Job: close the window in the back of a robot's lower arm and carry the backup battery, so that both come out together when the battery is changed.

Datum: the window's centre, z along the arm.
- Window 54 × 118 mm, in a flat recess 73 × 143 mm with 7 mm corners.
- Four M4 threads in the recess at x ±30, z ±64.
- A foam ring round the window pushes back with about 160 N when the hatch is shut down on the metal.
- Battery pack: 48 g, 56 mm long, with two 3 mm thick ears for M3 screws at x 0, z +36 and -30. It hangs inside, and its screws are driven from that side.
- Spray and soil outside; the arm swings fast.
- 1,500 a year.

Because the hatch lands on metal, it only has to stay flat between its screws while the foam pushes back. Steel sheet of 3.04 mm does that. I estimate a bow of 0.1 mm, small beside the foam's squeeze. The thickness also gives the battery's M3 screws six turns of thread, so no nuts or welded studs are needed. Those two threads run right through, and thread locker seals them.

The plate is 72 × 142 mm with 6.5 mm corners, half a millimetre inside the recess all round. Four 4.5 mm holes take the M4 screws. DC01 is laser-cut, tapped, tumbled and powder-coated.

CAD program (CadQuery, mm):

```python
"""Battery hatch. The brief's z is y here, and counts from the shoulder's axis: the window's centre is at x = 0, y = 219. The face at z = 0 lies on the recess."""

import cadquery as cq

HATCH_SHEET = 3.04
CLEARANCE = {2.5: 2.9, 3: 3.4, 4: 4.5, 5: 5.5, 6: 6.6, 12: 13.5}
HATCH_Z = (148, 290)
HATCH_WIDTH = 72
HATCH_SCREWS = [(y, z) for y in (-30, 30) for z in (155, 283)]
BATTERY_Z = 222
BATTERY_EARS = 66
BATTERY_SCREWS = [(0, BATTERY_Z + side * BATTERY_EARS / 2) for side in (1, -1)]

thickness = HATCH_SHEET

plate = (
    cq.Workplane("XY", origin=(0, HATCH_Z[0], 0))
    .box(HATCH_WIDTH, HATCH_Z[1] - HATCH_Z[0], thickness, centered=(True, False, False))
    .edges("|Z")
    .fillet(6.5)
    .faces(">Z")
    .workplane(origin=(0, 0, 0))
    .pushPoints(HATCH_SCREWS)
    .hole(CLEARANCE[4])
    .faces(">Z")
    .workplane(origin=(0, 0, 0))
    .pushPoints(BATTERY_SCREWS)
    .hole(3)
)

result = plate
```
